This is the digging blade of a folding belt shovel. It cuts soil, turf and roots, and is pried against stones. Measure x forward from the middle of its back edge, y sideways, and z up from its upper face.

- Two hinge brackets, shaped to follow the face, lie along the back edge. Each covers x = 0 to 26 and runs out to y = 68.5 on its side.
- Rivets pass square through the face at x = 7.5 and 19.5: 5 mm shanks at y = ±26.5, 4 mm at y = ±57.
- The folded handle lies along the middle, its axis at z = 22. A 36.5 mm barrel on it covers x = 37 to 73 and can dip 2 mm further.
- Width: 155 mm at most. Mass: 450 g at most.
- Loads: 100 N·m of bending at the brackets; 800 N from a boot on either shoulder.
- The edge must take a hand file. Wet soil; dull, dark surface.
- 100,000 a year.

Bending against the mass limit settles the shape. A flat 2 mm sheet, 138 mm wide, would see 100,000 / 92 = 1,090 MPa, and a 4 mm one would weigh about 780 g. I keep 2 mm and dish it to a 200 mm radius. The 12 mm depth raises the section modulus to about 420 mm³, for 240 MPa, and leaves the middle low under the folded handle.

Two ribs between the rivet pairs, 4.5 mm deep at the back edge, fade out about 140 mm forward. They stiffen the sheet beyond the brackets.

The material is C45 strip, blanked and pressed, then restruck hot and quenched in the dies, because so shallow a dish springs back cold. Tempered to about 44 HRC, it holds an edge and still files. The sides turn through 30 mm corners to a point. A 43° bevel on the hollow face leaves a 0.3 mm land. Holes are 0.2 mm over the shanks; the edges of the inner ones are the weak spot. Blueing gives the dull surface.

CAD program (FreeCAD, mm):

```python
"""Blade."""

from math import asin, degrees, radians, sqrt, tan
import FreeCAD as App
import Part
from FreeCAD import Vector

BLADE_L, BLADE_W = 205, 138  # to where the cutting edges meet; across the shoulder
BLADE_T, TIP_R = 2, 3
CORNER_X, CORNER_Y, CORNER_R = 155, 67, 30  # where a side turns toward the point
SHOULDER_R = 1.5
DISH_R = 200
EDGE_ANGLE, EDGE_LAND = 43, 0.3
BEVEL_REACH = 8  # of a bevel's cone, to each side of its edge
RIB_Y, RIB_L, RIB_R, RIB_BLEND = 44, 137, 5, 5
RIB_DEEP, RIB_SHALLOW = 4.5, 2  # at the shoulder, and at the rib's end
RIVET_X, RIVET_Y = (7.5, 19.5), (26.5, 57)
RIVET_D = (5, 4)  # the rivets nearer the middle carry most
HOLE_PLAY = 0.2  # of every rivet in its hole
STRAP_W = 26
PIVOT_H = 22  # height of the folded handle's axis
BEVEL_RISE = BEVEL_REACH * tan(radians(EDGE_ANGLE))
FLAT = STRAP_W / 2  # half the brackets' width
LUG_TOP = PIVOT_H + FLAT  # how far the plan and the hole cutters are extruded each way


def on_dish(x, y, up=0):
    """The place on the blade's hollow face at x, y, with its z along the normal."""
    tilt = App.Rotation(Vector(1, 0, 0), degrees(asin(y / DISH_R)))
    return (
        App.Placement(Vector(x, 0, DISH_R), tilt)
        * App.Placement(Vector(0, 0, up - DISH_R), App.Rotation())
    )


def dish_point(x, y, up=0):
    """The position alone of a place on the dish."""
    return on_dish(x, y, up).Base


def rivet_places(y):
    """Where the rivets at this y pass through the blade's hollow face."""
    return [on_dish(x, side * y) for side in (1, -1) for x in RIVET_X]


def hollow(grow=0):
    """All that lies above the blade's hollow face; grown by its thickness, above its back."""
    form = Part.makeCylinder(
        DISH_R + grow, BLADE_L + 90, Vector(-50, 0, DISH_R), Vector(1, 0, 0)
    )
    r = RIB_R + grow
    length = RIB_L + 30
    bulge = r * sqrt(0.5)
    for y in (-RIB_Y, RIB_Y):  # each rib rises out of the dish toward the point
        end = dish_point(RIB_L, y, RIB_R - RIB_SHALLOW)
        way = (dish_point(0, y, RIB_R - RIB_DEEP) - end).normalize()
        up = way.cross(Vector(0, 0, 1)).cross(way).normalize()
        far = end + way * length
        outline = Part.Wire([
            Part.Arc(end - way * r, end + (up - way) * bulge, end + up * r).toShape(),
            Part.LineSegment(end + up * r, far + up * r).toShape(),
            Part.Arc(far + up * r, far + (up + way) * bulge, far + way * r).toShape(),
            Part.LineSegment(far + way * r, end - way * r).toShape(),
        ])
        rib = Part.Face(outline).revolve(end, way, 360)
        form = form.fuse(rib)
    dish = max(form.Faces, key=lambda face: face.Area)
    outer = dish.OuterWire
    edges = [edge for wire in dish.Wires if not wire.isSame(outer) for edge in wire.Edges]
    return form.makeFillet(RIB_BLEND - grow, edges)


def bevel(side):
    """The cone of a cutting edge's bevel, which follows the dish: its middle, its axis and its radius there."""
    tip = dish_point(BLADE_L, 0, EDGE_LAND - BLADE_T)
    edge = Vector(CORNER_X, side * CORNER_Y, tip.z + dish_point(0, CORNER_Y).z) - tip
    bow = (edge.y ** 2 + edge.z ** 2) / (8 * DISH_R) / tan(radians(EDGE_ANGLE))
    radius = edge.Length ** 2 / (8 * bow)
    axis = Vector(side, 0, 0).cross(edge).normalize()
    inward = axis.cross(edge * side).normalize()
    middle = tip + edge * 0.5 + inward * (bow - radius)
    return middle, axis, radius


plan = Part.makePolygon([
    Vector(x, y, -LUG_TOP)
    for x, y in (
        (0, -BLADE_W / 2), (CORNER_X, -CORNER_Y), (BLADE_L, 0),
        (CORNER_X, CORNER_Y), (0, BLADE_W / 2), (0, -BLADE_W / 2),
    )
])
blade = Part.Face(plan).extrude(Vector(0, 0, 2 * LUG_TOP))
for x, r in ((CORNER_X, CORNER_R), (0, SHOULDER_R), (BLADE_L, TIP_R)):
    upright = [
        edge for edge in blade.Edges
        if abs(edge.CenterOfMass.x - x) < 1e-6 and edge.BoundBox.ZLength > LUG_TOP
    ]
    blade = blade.makeFillet(r, upright)

blade = blade.common(hollow(BLADE_T)).cut(hollow())

for y, d in zip(RIVET_Y, RIVET_D):
    for place in rivet_places(y):
        hole = Part.makeCylinder((d + HOLE_PLAY) / 2, 2 * LUG_TOP, Vector(0, 0, -LUG_TOP))
        hole.Placement = place
        blade = blade.cut(hole)

for middle, axis, radius in (bevel(1), bevel(-1)):
    cone = Part.makeCone(
        radius - BEVEL_REACH, radius + BEVEL_REACH, 2 * BEVEL_RISE,
        middle - axis * BEVEL_RISE, axis
    )
    blade = blade.cut(cone)

result = blade
Part.show(result)
```
